A servo motor drives a ball screw through a coupling. This piece holds the motor on the screw's axis and encloses the coupling. Lengths run from the motor's face.

- Motor: 60 mm square flange, 50 pilot 3 long, four M4 on a 70 circle; 3.82 N m peak, 1.2 kg.
- Slide: a 10 mm plate whose face lies at 55, with a 50 bore and four M5 screws from behind at (±24.5, ±19) from the axis. In that bore, bearing screw heads fill a 44 circle and end 1 mm below the plate's face; a ring lies 5 mm below it.
- Coupling: 34 in diameter, from 10 to 48; clamp screws at 16.25 and 41.75, 11.5 to one side of the axis, reached from above.
- The opening gets a flush cover, 45 x 45 x 2.5, on two M3 screws at opposite corners of a 35 square.
- Cleanroom; 300 a year.

Alignment is the main task: the two pilots must share one axis. Milled and bored from square 6061-T6 bar, the housing gets both to size without tooling.

Outside it repeats the motor's 60 mm flange and adds no width. The motor end has a 50 mm seat, 3.5 mm deep; the other end has a 49.98 mm spigot, 3 mm long, which stops 2 mm short of the ring in the plate. The bore between is 45 mm. That leaves 5.5 mm around the coupling and lets the spigot pass over the bearing screw heads in their 44 mm circle.

A window of 34 x 29 mm opens the top. It is set 1.5 mm off centre both ways, because the clamp screws are off centre too, and so shows both of them in one position of the shaft. Around it a recess 2.5 mm deep takes the cover flush, with 0.15 mm of play on each side. A notch at the recess's edge is there for a blade to lift the cover. If it were only as deep as the recess, the blade would meet the cover's edge but couldn't get under it. So the notch goes 1.5 mm deeper, to 4 mm below the top, as a full 6 mm circle centred on the cover's edge, and reaches 3 mm in under the cover; that leaves 3.5 mm of metal over the bore and 1 mm beside the window.

The model, in FreeCAD:

```python
"""Coupling housing.

x = 0 is halfway along the 55 mm body: the motor's face is at x = -27.5 and the plate's at x = 27.5. The axis lies at z = 35.
"""

import math
import FreeCAD as App
import Part
from FreeCAD import Vector

AXIS_Z = 35  # screw and motor
LEAD_IN = 0.5  # chamfer of the motor's seat and the spigot
PILOT_PLAY = 0.02  # comes off each spigot
G38 = 16.66  # G3/8, ISO 228
PITCH = {3: 0.5, 4: 0.7, 5: 0.8, 12: 1, G38: 1.337}
TAP_DRILL = {3: 2.5, 4: 3.3, 5: 4.2, G38: 15.25}
RUN_OUT = 3  # pitches drilled past a blind thread


def four(x, y):
    return [(-x, -y), (x, -y), (x, y), (-x, y)]


def diagonal(circle):
    """Four places at 45 degrees on a bolt circle."""
    return four(circle / 2 * math.sqrt(0.5), circle / 2 * math.sqrt(0.5))


def about_axis(places):
    return [(y, AXIS_Z + z) for y, z in places]


PILOT_D = 50  # 60 mm servo flange; the plate's bore has it too
HOUSING_L, FRAME, FRAME_R = 55, 60, 5.5
HOUSING_BORE, SPIGOT_L, PILOT_DEPTH = 45, 3, 3.5
HOUSING_SCREWS, HOUSING_THREAD = about_axis(four(24.5, 19)), 13
MOTOR_SCREWS, MOTOR_THREAD = about_axis(diagonal(70)), 11  # 60 mm servo flange: M4 on a 70 circle
LID, LID_R, LID_T, LID_PLAY = 45, 3, 2.5, 0.15
LID_SCREWS, LID_THREAD = [(-17.5, 17.5), (17.5, -17.5)], 6.5
PRY_R, PRY_DEPTH = 3, 4  # round notch to lift the cover, half of it under the cover's edge; depth from the top
WINDOW_L, WINDOW_W, WINDOW_R, WINDOW_AT = 34, 29, 4.5, (1.5, 1.5)
UP = Vector(0, 0, 1)
DOWN = Vector(0, 0, -1)
AHEAD = Vector(1, 0, 0)
BACK = Vector(-1, 0, 0)


def facing(way, point):
    """A place whose z points that way: out of the face that a hole or screw goes into."""
    return App.Placement(Vector(*point), App.Rotation(UP, way))


def on_x(x, way, places):
    return [facing(way, (x, y, z)) for y, z in places]


def on_z(z, way, places):
    return [facing(way, (x, y, z)) for x, y in places]


def rounded_box(length, width, height, radius):
    """A box centred on z and standing on z = 0, with its upright edges rounded."""
    box = Part.makeBox(length, width, height, Vector(-length / 2, -width / 2, 0))
    upright = [e for e in box.Edges if abs(e.CenterOfMass.z - height / 2) < 1e-6]
    return box.makeFillet(radius, upright)


def drill_depth(size, thread):
    return thread + RUN_OUT * PITCH[size]


def tapped(size, thread):
    """A blind thread with its drilled run-out."""
    deep = drill_depth(size, thread)
    run_out = Part.makeCylinder(TAP_DRILL[size] / 2, deep - thread, Vector(0, 0, -thread), DOWN)
    return Part.makeCylinder(size / 2, thread, Vector(0, 0, 0), DOWN).fuse(run_out)


def bored(d, depth, lead=0):
    """A plain hole, with a lead-in at its mouth."""
    hole = Part.makeCylinder(d / 2, depth - lead, Vector(0, 0, -lead), DOWN)
    if lead:
        hole = hole.fuse(Part.makeCone(d / 2 + lead, d / 2, lead, Vector(0, 0, 0), DOWN))
    return hole


def cut(body, tool, places):
    for place in places:
        body = body.cut(tool.transformed(place.toMatrix()))
    return body


def lid_recess():
    return rounded_box(LID + 2 * LID_PLAY, LID + 2 * LID_PLAY, LID_T, LID_R + LID_PLAY)


top, end = AXIS_Z + FRAME / 2, HOUSING_L / 2

frame = rounded_box(FRAME, FRAME, HOUSING_L, FRAME_R)
frame = frame.transformed(facing(AHEAD, (-end, 0, AXIS_Z)).toMatrix())

spigot = Part.makeCylinder((PILOT_D - PILOT_PLAY) / 2, SPIGOT_L)
spigot = spigot.makeChamfer(LEAD_IN, [e for e in spigot.Edges if abs(e.CenterOfMass.z - SPIGOT_L) < 1e-6])
spigot = spigot.transformed(facing(AHEAD, (end, 0, AXIS_Z)).toMatrix())

housing = frame.fuse(spigot).removeSplitter()
housing = cut(housing, bored(HOUSING_BORE, HOUSING_L + SPIGOT_L), on_x(-end, BACK, [(0, AXIS_Z)]))
housing = cut(housing, bored(PILOT_D, PILOT_DEPTH, LEAD_IN), on_x(-end, BACK, [(0, AXIS_Z)]))
housing = cut(housing, lid_recess(), on_z(top - LID_T, UP, [(0, 0)]))
window = rounded_box(WINDOW_L, WINDOW_W, FRAME / 2, WINDOW_R)
housing = cut(housing, window, on_z(top - FRAME / 2, UP, [WINDOW_AT]))  # over the coupling's clamp screws
housing = cut(housing, bored(2 * PRY_R, PRY_DEPTH), on_z(top, UP, [(LID / 2, 0)]))  # deeper than the recess, so that a blade gets under the cover
housing = cut(housing, tapped(3, LID_THREAD), on_z(top - LID_T, UP, LID_SCREWS))
housing = cut(housing, tapped(4, MOTOR_THREAD), on_x(-end, BACK, MOTOR_SCREWS))
housing = cut(housing, tapped(5, HOUSING_THREAD), on_x(end, AHEAD, HOUSING_SCREWS))

result = housing.removeSplitter()
Part.show(result)
```
